- Outer tub of a lunch box. It carries a tray of food at 70 °C, shields the hand and hinges six latches.
- Datum: the lid's edge, 223 x 158 mm, corners R49. Insets run inward, heights from the table, in mm.
- Tray: flange underside at 57.1; rolled edge at insets 4.1 to 6.1, down to 55.5; wells inside inset 12, down to 16.
- Lid skirt: inner face at inset 2.2, bottom at 55; centre it within 0.3.
- Latches: 34 wide, at ±41.5 on the long sides and mid-ends; axis at inset 3.6, height 48.5. Stubs 3 across, 4.5 long, with a 0.4 flat facing inward when shut. Ears 3 wide at both ends, top 2 above the axis. A tail between them reaches 2.6 inward; stop it near 106 degrees open.
- Loads: 100 N down through the tray; per latch, 5 N up or a finger's 30 N.
- 200,000 a year.

The tub is injection moulded in PP with a 1.8 mm wall and 1.5 degrees of draft. A 1.4 mm rim rises to 57.1 mm under the tray's flange and stands about 0.5 mm inside its rolled edge, so it carries and centres the tray. Six ribs at inset 2.5 mm guide the lid's skirt with 0.3 mm of play.

Each stub snaps up into a 3.3 mm seat under the flange. A rigid hook narrows the way in to 2.0 mm, and the post opposite bends aside. With its flat toward the hook the stub measures 2.6 mm, so the post moves only 0.6 mm.

Pads 0.1 mm above the ears take the latch's upward pull; the stubs themselves would rise 1.5 mm before they met the flange. A rib under the flange catches the tail of an open latch. The hooks are moulded through tapered slots in the flange. The tub stands on a foot ring, and the sprue ends in a dimple above the table.

The model, in FreeCAD:

```python
"""Shell."""

import FreeCAD as App
import Part
from FreeCAD import Vector
from math import radians, sin, tan

LENGTH, WIDTH, CORNER = 223, 158, 49
WALL, ROOT = 1.8, 0.5  # the shell's wall; radius of inside corners
SHUT_OFF = 3  # draft of the mould's blades, where steel shuts on steel
SHELL_INSET, SHELL_DRAFT, SHELL_ROUND = 7, 1.5, 6
FLANGE_BOTTOM, FLANGE_TOP, FLANGE_ROUND = 51.5, 53.5, 0.5
RIM_INSET, RIM_WALL = 6.6, 1.4  # rim that carries the tray, under its flange
GUIDE_PLAY, GUIDE_WALL, GUIDE_TOP, GUIDE_LENGTH = 0.3, 1.2, 58.5, 24  # ribs that centre the lid by its skirt
FOOT_INSET, FOOT_WIDTH, FOOT_HEIGHT = 20, 2, 0.8  # foot ring
DIMPLE_D, DIMPLE_DEPTH = 10, 3  # the sprue is cut off in this dimple, clear of the table
LATCH_PITCH, HINGE_INSET, HINGE_Z = 83, 3.6, 48.5
SEAT_D = 3.3
SIDE_PLAY = 0.3
POST_WIDTH, POST_BOTTOM, CHEEK_BOTTOM, LUG_DRAFT = 3, 43.5, 44.5, 1
HOOK = 1.3
PAD_WIDTH, PAD_PLAY = 2, 0.1  # a shut latch pulls its ears against these pads, which spares the stubs
STOP_INSET, STOP_WALL, STOP_HEIGHT, STOP_LENGTH = 3.15, 1.4, 1.8, 24
SHEET, TRAY_TOP = 0.4, 57.5
SKIRT_WALL = 2.2  # the lid's skirt; its inner face lies at this inset
LATCH_WIDTH = 34
EAR_WIDTH = 3
EAR_RADIUS = 2
STATIONS = [
    App.Placement(Vector(x, y, 0), App.Rotation(Vector(0, 0, 1), angle))
    for x, y, angle in (
        (-LATCH_PITCH / 2, -WIDTH / 2, 0),
        (LATCH_PITCH / 2, -WIDTH / 2, 0),
        (LENGTH / 2, 0, 90),
        (LATCH_PITCH / 2, WIDTH / 2, 180),
        (-LATCH_PITCH / 2, WIDTH / 2, 180),
        (-LENGTH / 2, 0, 270),
    )
]
POST_X = LATCH_WIDTH / 2 + SIDE_PLAY + POST_WIDTH / 2
POSTS = [
    station.multiply(App.Placement(Vector(side * POST_X, 0, 0), App.Rotation()))
    for station in STATIONS
    for side in (-1, 1)
]
UPRIGHT = App.Rotation(Vector(1, 1, 1), 120)  # turns x, y and z to y, z and x


def lean(height, angle):
    return height * tan(radians(angle))


def profile(*corners):
    """A closed section through corners (x, y) or (x, y, radius)."""
    points = [Vector(corner[0], corner[1], 0) for corner in corners]
    bends = []
    for i, corner in enumerate(corners):
        point = points[i]
        if len(corner) == 2:
            bends.append([point])
            continue
        radius = corner[2]
        back = (points[i - 1] - point).normalize()
        ahead = (points[(i + 1) % len(points)] - point).normalize()
        half = back.getAngle(ahead) / 2
        reach = radius / tan(half)
        middle = (back + ahead).normalize() * (radius / sin(half) - radius)
        bends.append([point + back * reach, point + middle, point + ahead * reach])
    edges = []
    for bend, following in zip(bends, bends[1:] + bends[:1]):
        if len(bend) == 3:
            edges.append(Part.Arc(*bend).toShape())
        edges.append(Part.LineSegment(bend[-1], following[0]).toShape())
    return Part.Face(Part.Wire(edges))


def place(part, locations):
    """Copies of a part at the locations."""
    copies = []
    for location in locations:
        copy = part.copy()
        copy.Placement = location.multiply(part.Placement)
        copies.append(copy)
    return copies


def extrude_upright(section, length):
    """A section (inset, height), extruded along x and centred on it."""
    solid = section.extrude(Vector(0, 0, length))
    solid.Placement = App.Placement(Vector(-length / 2, 0, 0), UPRIGHT)
    return solid


def hinge_lug():
    """A springy post, and a cheek on the wall whose rigid hook reaches under a latch's stub."""
    front, back, seat = HINGE_INSET - SEAT_D / 2, HINGE_INSET + SEAT_D / 2, HINGE_Z - SEAT_D / 2
    hook, root = back - HOOK, SHELL_INSET + WALL / 2
    section = profile(
        (0, FLANGE_BOTTOM + 1), (0, FLANGE_BOTTOM), (0.1, POST_BOTTOM), (front - 0.7, POST_BOTTOM),
        (front - 0.05, seat - 1), (front + 0.05, FLANGE_BOTTOM, 2 * ROOT), (back, FLANGE_BOTTOM), (back, HINGE_Z),
        (hook, HINGE_Z), (hook, seat - 0.4), (back + 0.3, CHEEK_BOTTOM), (root, CHEEK_BOTTOM), (root, FLANGE_BOTTOM + 1))
    circle = Part.makeCircle(SEAT_D / 2, Vector(HINGE_INSET, HINGE_Z, 0))
    section = section.cut(Part.Face(Part.Wire([circle])))
    # the sides lean by the draft, and are POST_WIDTH apart at the flange
    bottom, top = POST_BOTTOM - 1, FLANGE_BOTTOM + 2
    low_x = POST_WIDTH / 2 + lean(bottom - FLANGE_BOTTOM, LUG_DRAFT)
    top_x = POST_WIDTH / 2 + lean(top - FLANGE_BOTTOM, LUG_DRAFT)
    corners = [(-low_x, bottom), (low_x, bottom), (top_x, top), (-top_x, top), (-low_x, bottom)]
    sides = Part.Face(Part.makePolygon([Vector(x, -1, z) for x, z in corners])).extrude(Vector(0, root + 2, 0))
    return extrude_upright(section, 2 * POST_WIDTH).common(sides)


def hook_slot():
    """The tapered slot through the flange by which a cheek's hook is moulded."""
    taper = 2 * lean(FLANGE_TOP - HINGE_Z, SHUT_OFF)
    middle = HINGE_INSET + SEAT_D / 2 - HOOK / 2 - 0.05
    outlines = []
    for z, growth in ((FLANGE_TOP, taper), (HINGE_Z, 0)):
        x, y = (POST_WIDTH + 0.2 + growth) / 2, (HOOK + 0.1 + growth) / 2
        outlines.append(Part.makePolygon([
            Vector(-x, middle - y, z), Vector(x, middle - y, z), Vector(x, middle + y, z),
            Vector(-x, middle + y, z), Vector(-x, middle - y, z)]))
    return Part.makeLoft(outlines, True, True)


def rib(length, *corners):
    """A straight rib at a station, from the corners of its section."""
    return extrude_upright(profile(*corners), length)


low = SHELL_INSET + lean(FLANGE_BOTTOM - FOOT_HEIGHT, SHELL_DRAFT)
floor_top, floor_inset = FOOT_HEIGHT + WALL, FOOT_INSET + 2 * FOOT_WIDTH
rim_top, foot_in = TRAY_TOP - SHEET, FOOT_INSET + FOOT_WIDTH
stop, stop_low, pad_low = STOP_INSET - STOP_WALL, FLANGE_BOTTOM - STOP_HEIGHT, HINGE_Z + EAR_RADIUS + PAD_PLAY
guide, guide_in = SKIRT_WALL + GUIDE_PLAY, SKIRT_WALL + GUIDE_PLAY + GUIDE_WALL

outline = profile(
    (0, -WIDTH / 2), (LENGTH / 2, -WIDTH / 2, CORNER), (LENGTH / 2, WIDTH / 2, CORNER),
    (-LENGTH / 2, WIDTH / 2, CORNER), (-LENGTH / 2, -WIDTH / 2, CORNER)).OuterWire

# flange, wall, foot ring and rim, drawn as (inset, height)
section = profile(
    (0, FLANGE_TOP, FLANGE_ROUND), (0, FLANGE_BOTTOM), (SHELL_INSET, FLANGE_BOTTOM, ROOT),
    (low, FOOT_HEIGHT, SHELL_ROUND), (FOOT_INSET, FOOT_HEIGHT, ROOT), (FOOT_INSET + 0.4, 0),
    (foot_in - 0.4, 0), (foot_in, FOOT_HEIGHT, ROOT), (floor_inset, FOOT_HEIGHT), (floor_inset, floor_top),
    (low + WALL, floor_top, SHELL_ROUND - WALL), (SHELL_INSET + WALL, FLANGE_BOTTOM),
    (RIM_INSET + RIM_WALL, rim_top, ROOT), (RIM_INSET, rim_top, ROOT), (RIM_INSET - 0.1, FLANGE_TOP, ROOT))
section.Placement = App.Placement(Vector(0, -WIDTH / 2, 0), UPRIGHT)
shell = outline.makePipeShell([section.OuterWire], True, False, 1)

# floor
floor_length, floor_width = LENGTH - 2 * floor_inset, WIDTH - 2 * floor_inset
floor = Part.makeBox(floor_length, floor_width, WALL, Vector(-floor_length / 2, -floor_width / 2, FOOT_HEIGHT))
upright_edges = [edge for edge in floor.Edges if abs(edge.Vertexes[0].Z - edge.Vertexes[1].Z) > WALL / 2]
floor = floor.makeFillet(CORNER - floor_inset, upright_edges)
shell = shell.fuse(floor)

# dimple
shell = shell.fuse(Part.makeCone(DIMPLE_D / 2 + 1, 1, DIMPLE_DEPTH, Vector(0, 0, floor_top)))
shell = shell.cut(Part.makeCone(DIMPLE_D / 2, 0, DIMPLE_DEPTH, Vector(0, 0, FOOT_HEIGHT)))

guide_rib = rib(
    GUIDE_LENGTH, (guide - 1, FLANGE_TOP - 1), (guide - 1, FLANGE_TOP), (guide - 0.05, FLANGE_TOP, ROOT),
    (guide + 0.05, GUIDE_TOP - 1.2), (guide + 0.7, GUIDE_TOP), (guide_in - 0.1, GUIDE_TOP),
    (guide_in, FLANGE_TOP, ROOT), (guide_in + 1, FLANGE_TOP), (guide_in + 1, FLANGE_TOP - 1))
open_stop = rib(
    STOP_LENGTH, (stop - 0.1, FLANGE_BOTTOM), (stop, stop_low, 0.3), (STOP_INSET, stop_low, 0.3),
    (STOP_INSET + 0.05, FLANGE_BOTTOM))
pads = Part.makeCompound([
    Part.makeBox(
        EAR_WIDTH - 1, PAD_WIDTH, FLANGE_BOTTOM - pad_low,
        Vector(side * (LATCH_WIDTH - EAR_WIDTH) / 2 - (EAR_WIDTH - 1) / 2, HINGE_INSET - PAD_WIDTH / 2, pad_low))
    for side in (-1, 1)
])
for part in (guide_rib, open_stop, pads):
    shell = shell.fuse(place(part, STATIONS))

shell = shell.fuse(place(hinge_lug(), POSTS)).cut(place(hook_slot(), POSTS))

result = shell.removeSplitter()
Part.show(result)
```
